Upper cover of a camera robot mower: it shades the lenses and frames dial and keys. In mm: x from centreline, y rearward of rear axle, z above chassis datum.

- Shell ledge (half width/height): 91.5/198 at y −375, 84/225 at −280, 78.5/237.5 at −160, 76.5/239 at −20. Stop button from y −19.8.
- Shell seats with 3.3 holes, reached from below: (±54, −272, 231), (±46, −123, 235), (±46, −35, 235).
- Dial 71 across at y −238, face z 240; its flange, 76.2 across, top z 232.5, must stay captive. Nine settings, 36° apart, first at −108° from +x.
- Film keys at x ±11, ±33, y −64; lamps at x 0, ±20, y −100; two 2.1 rain pins, 6 apart, about (−61, −101).
- Foam ring on shell, z 235, 138 x 111 from y −135: squeeze from 3 to 2.
- Camera window at y −386.
- Outdoors; 30,000 yearly.

The panel lies in full sun, so it is moulded in ASA, 3 mm thick and slightly crowned so that rain runs off, with outlets for the two hollows named below. Its edge follows the ledge with a lip 1.7 mm deep, which leaves a seam of 0.3 mm.

At the front the roof runs on to y −412, 26 mm beyond the camera window, and the cheeks are cut back on a slope to clear the view.

The dial's hole is 72.3 mm across at its lower edge. The 76.2 mm flange therefore catches by 2 mm all round, and the dial needs no fastener of its own. Nine shallow marks stand round the dished seat.

The keys need a flat face for the film: a recess of 96 x 71 mm with a 2.2 mm floor, and 14 mm holes over which the film flexes. Below it, a closed rib 1.8 mm thick presses the foam ring to 2 mm.

Two hollows need outlets of their own. The key recess lies 1.3 mm below the lowest point of its rim, so without one water stands on the film: a groove 6 mm wide at y −58 leads out to each side, and falls 0.8 mm on the way. A cup round the rain pins with its floor at z 243 is 3.3 mm deep, and keeps them bridged long after a shower: the floor therefore lies at 245, and a groove 8 mm wide falls 0.4 mm from it to the near side. Grooves only 3 or 4 mm wide could be dammed by the water's surface tension. These leave at least 1.5 mm of wall; drops that cling to film and pins still have to dry.

Six bosses with 2.3 mm blind pilots take thread-forming screws from below, so no screw shows on top.

The part in FreeCAD (millimetres):

```python
"""Top panel."""

import math
import FreeCAD as App
import Part
from FreeCAD import Vector

WALL = 3
DRAFT = 1
PIN_DRAFT = 0.6
SMALL_PILOT = 2.3
SMALL_BOSS = 6.4
CUT_TRAVEL = 20
CUT_SET = -5
DIAL_Y, DIAL_TURN, DIAL_STEPS = -238, 144, 9
DIAL_STEP, DIAL_SET = 2 * DIAL_TURN / (DIAL_STEPS - 1), CUT_SET * DIAL_TURN / CUT_TRAVEL
SHELF_Z = 235
HOOD = [  # y; height of the crease; half width and height of the lower edge
    (-416, 232.5, 94, 187), (-375, 235.5, 91, 200), (-335, 238, 87.5, 213), (-280, 241.5, 83.5, 227), (-220, 244, 80.5, 235.5),
    (-160, 245.5, 78, 239.5), (-100, 246, 76.5, 241.5), (-21, 244.5, 76, 241)]
HOOD_X, HOOD_CROWN, HOOD_LIP, HOOD_BLEND = 71, 3, 1.7, 3
VISOR = [(-412, 240), (-412.2, 231), (-375, 199), (-375, 170), (-430, 170), (-430, 240)]  # cut away in front of the camera: y, z
HOOD_SEAT = 231
HOOD_SCREWS = [(54, -272, HOOD_SEAT), (46, -123, SHELF_Z), (46, -35, SHELF_Z)]  # and the height of each seat; the rear two lie inside the keypad's gasket
KEYPAD_SEAL = [(69, -135, 6), (69, -24, 6)]
KEYPAD_SEAL_W = 5
KEYPAD_SEAL_GAP = 2
SEAL_RIB = 1.8  # presses the keypad's foam ring
DIAL_R, DIAL_DISH_R, DIAL_FACE_Z = 35.5, 41.5, 240
DIAL_WELL_Z = 233
PANEL_Z, PANEL = 245.5, [(48, -119, 5), (48, -48, 5)]
KEYS, KEY_D = [(x, -64) for x in (-33, -11, 11, 33)], 14  # the film flexes over these holes
LAMPS = [(x, -100) for x in (-20, 0, 20)]
RAIN_AT, RAIN_Z, RAIN_D, RAIN_GAP = (-61, -101), 245, 14, 6
GROOVES = [  # drain the keys' recess to both sides, and the rain pins' cup to the near one: start and end of the floor, and its width
    *(((side * 44, -58, PANEL_Z + 0.1), (side * 74, -58, PANEL_Z - 0.9), 6) for side in (1, -1)),
    ((-62, -101, RAIN_Z + 0.1), (-74, -101, RAIN_Z - 0.5), 8)]


def lean(depth, draft=DRAFT):
    return abs(depth) * math.tan(math.radians(draft))


def polar(radius, angle):
    return radius * math.cos(math.radians(angle)), radius * math.sin(math.radians(angle))


def both(places):
    """Places on the right side, followed by their mirror images."""
    return [*places, *((-x, *rest) for x, *rest in reversed(places))]


def polygon(points):
    """A closed line with sharp corners."""
    return Part.makePolygon([Vector(*p) for p in (*points, points[0])])


def outline(corners, z=0, inset=0):
    """A closed line through corners (x, y, radius), counterclockwise, moved inward by inset."""
    points, arcs = [Vector(x, y, z) for x, y, _ in corners], []
    for k, point in enumerate(points):
        come = (point - points[k - 1]).normalize()
        go = (points[(k + 1) % len(points)] - point).normalize()
        turn = math.atan2(come.cross(go).z, come.dot(go))
        left = Vector(0, 0, 1).cross(come + go).normalize()
        point = point + left * (inset / math.cos(turn / 2))
        radius = math.copysign(corners[k][2], turn) - inset
        radius = math.copysign(max(radius * math.copysign(1, turn), 0.3), turn)
        reach = radius * math.tan(turn / 2)
        arcs.append((point - come * reach, point + left * (radius / math.cos(turn / 2) - radius), point + go * reach))
    edges = []
    for k, arc in enumerate(arcs):
        edges += [Part.LineSegment(arcs[k - 1][2], arc[0]).toShape(), Part.Arc(*arc).toShape()]
    return Part.Wire(edges)


def block(corners, z0, z1, inset=0, draft=DRAFT):
    """A body on that plan, which narrows from z0 toward z1 by its draft."""
    return Part.makeLoft([outline(corners, z0, inset), outline(corners, z1, inset + lean(z1 - z0, draft))], True, True)


def pin(x, y, z0, z1, d, draft=PIN_DRAFT):
    """A boss or hole that is d across at z0, and narrows toward z1 by its draft."""
    base = Vector(x, y, z0)
    if draft:
        return Part.makeCone(d / 2, d / 2 - lean(z1 - z0, draft), z1 - z0, base)
    return Part.makeCylinder(d / 2, z1 - z0, base)


def pilot(x, y, z0, z1, d):
    """A cored hole for a thread-forming screw, with its lead-in."""
    return pin(x, y, z0, z1, d, 0).fuse(pin(x, y, z0, z0 + 0.6, d + 0.8, 40))


def rib(a, b, z0, z1, t, draft=PIN_DRAFT):
    """A rib from a to b, t thick at z0, that thins toward z1."""
    middle, along = (a + b) * 0.5, (b - a).normalize()
    side = Vector(0, 0, 1).cross(along)
    ends = []
    for z, less in ((z0, 0), (z1, lean(z1 - z0, draft))):
        u, v = along * ((b - a).Length / 2 - less), side * (t / 2 - less)
        center = middle + Vector(0, 0, z)
        ends.append(polygon([center - u - v, center + u - v, center + u + v, center - u + v]))
    return Part.makeLoft(ends, True, True)


def frame(corners, z0, z1, t, inset=0):
    """A wall on that plan, t thick at its edge z0, that thickens toward its root z1."""
    return block(corners, z0, z1, inset, -PIN_DRAFT).cut(block(corners, z0, z1, inset + t, PIN_DRAFT))


def turned(profile):
    """A section (radius, z) turned about the z axis."""
    cones = [Part.makeCone(r0, r1, z1 - z0, Vector(0, 0, z0)) for (r0, z0), (r1, z1) in zip(profile, profile[1:])]
    return cones[0].fuse(cones[1:])


def across(profile, half):
    """A section (y, z) drawn out to each side."""
    return Part.Face(polygon([(-half, y, z) for y, z in profile])).extrude(Vector(2 * half, 0, 0))


def groove(start, end, width):
    """A groove across the mower, whose floor falls from start to end; it widens upward."""
    half = width / 2
    return Part.makeLoft([polygon([(x, y - half, z), (x, y + half, z), (x, y + half + 1, z + 6), (x, y - half - 1, z + 6)])
                          for x, y, z in (start, end)], True, True)


def height(body, x, y):
    """Of the body's upper face at that place."""
    line = Part.makeLine(Vector(x, y, 300), Vector(x, y, 100))
    return max(vertex.Z for vertex in line.common(body).Vertexes)


def spaced(rows, count):
    """Rows at even steps, on curves through the given rows that never overshoot them."""
    steps = [math.dist(a, b) for a, b in zip(rows, rows[1:])]
    rates = [[(v - u) / h for u, v in zip(a, b)] for a, b, h in zip(rows, rows[1:], steps)]
    slopes = [rates[0], *([2 * p * q / (p + q) if p * q > 0 else 0 for p, q in zip(a, b)] for a, b in zip(rates, rates[1:])), rates[-1]]
    even = []
    for i in range(count):
        s, k = i * sum(steps) / (count - 1), 0
        while k < len(steps) - 1 and s > steps[k]:
            s, k = s - steps[k], k + 1
        t, h = s / steps[k], steps[k]
        even.append([(1 + 2 * t) * (1 - t) ** 2 * a + t * (1 - t) ** 2 * h * p + t * t * (3 - 2 * t) * b + t * t * (t - 1) * h * q
                     for a, b, p, q in zip(rows[k], rows[k + 1], slopes[k], slopes[k + 1])])
    return even


def flowing(rows, section, count=20):
    """A smooth body through the section of each row."""
    return Part.makeLoft([section(*row) for row in spaced(rows, count)], True, False, False, 8)


def lengthwise(body):
    return [edge for edge in body.Edges if edge.Length > 200]


def crowned(y, right, top):
    """A section across the mower: its right half from below up to the crease, an arc over the middle, and the mirror image."""
    points = [Vector(x, y, z) for x, z in both(right)]
    edges = []
    for k, (p, q) in enumerate(zip(points, points[1:] + points[:1])):
        curve = Part.Arc(p, Vector(0, y, top), q) if k == len(right) - 1 else Part.LineSegment(p, q)
        edges.append(curve.toShape())
    return Part.Wire(edges)


def hood_body(wall=0):
    def section(y, z, x, edge):
        corner = (x - 1.05 * wall, edge - HOOD_LIP + 0.3) if wall else (x, edge)
        right = [(x - 1.05 * wall + 0.1, edge - HOOD_LIP - bool(wall)), corner, (HOOD_X - 0.35 * wall, z - wall)]
        return crowned(y + bool(wall) * (y + 220) / 200, right, z + HOOD_CROWN - wall)

    body = flowing(HOOD, section, 16)
    if wall:
        return body
    return body.makeFillet(HOOD_BLEND, [edge for edge in lengthwise(body) if abs(abs(edge.CenterOfMass.x) - HOOD_X) < 1])


electrodes = [(RAIN_AT[0], RAIN_AT[1] + side * RAIN_GAP / 2) for side in (-1, 1)]
hood = hood_body()
under_skin = hood.translated(Vector(0, 0, -WALL / 2)).fuse(block(both(KEYPAD_SEAL), SHELF_Z, SHELF_Z + 6))

room = hood_body(WALL)
room = room.cut([block(both(PANEL), PANEL_Z - 2.2, 255, -2, -20), pin(*RAIN_AT, RAIN_Z - 3.5, 255, RAIN_D + 1.5, -10)])
dial_well = turned([(DIAL_R + 2.9, DIAL_WELL_Z), (DIAL_R + 3.1, DIAL_FACE_Z - 1.5), (DIAL_DISH_R + 8, 252)])
room = room.cut(dial_well.translated(Vector(0, DIAL_Y, 0)))

panel = hood.cut(room)
panel = panel.fuse([pin(x, y, z, height(hood, x, y) - 1, SMALL_BOSS, -PIN_DRAFT) for x, y, z in both(HOOD_SCREWS)])
seal_rib = frame(both(KEYPAD_SEAL), SHELF_Z + KEYPAD_SEAL_GAP, 255, SEAL_RIB, (KEYPAD_SEAL_W - SEAL_RIB) / 2)
panel = panel.fuse(seal_rib.common(under_skin))
panel = panel.cut(across(VISOR, 120))
panel = panel.cut([block(both(PANEL), PANEL_Z, 255, 0, -20), pin(*RAIN_AT, RAIN_Z, 255, RAIN_D - 2, -15)])
panel = panel.cut([groove(*run) for run in GROOVES])
dial_dish = turned([(DIAL_R + 0.6, 230), (DIAL_R + 0.8, DIAL_FACE_Z), (DIAL_DISH_R + 6, 253)])
panel = panel.cut(dial_dish.translated(Vector(0, DIAL_Y, 0)))
panel = panel.cut([
    *(pin(x, y, PANEL_Z - 4, PANEL_Z + 1, KEY_D, 0) for x, y in KEYS),
    *(pin(x, y, PANEL_Z - 4, PANEL_Z + 1, 4, 0) for x, y in LAMPS),
    *(pin(x, y, RAIN_Z - 5, RAIN_Z + 1, 2.2, 0) for x, y in electrodes),
    *(pilot(x, y, z, z + 9, SMALL_PILOT) for x, y, z in both(HOOD_SCREWS))])
for k in range(DIAL_STEPS):  # a tick for each 5 mm of cutting height
    inner, outer = (Vector(0, DIAL_Y, 0) + Vector(*polar(DIAL_DISH_R + r, k * DIAL_STEP - DIAL_TURN - DIAL_SET), 0) for r in (2, 6.5))
    middle = (inner + outer) * 0.5
    surface = height(hood, middle.x, middle.y)
    panel = panel.cut(rib(inner, outer, surface - 0.5, surface + 2, 1.4, -10))

result = panel.removeSplitter()
Part.show(result)
```
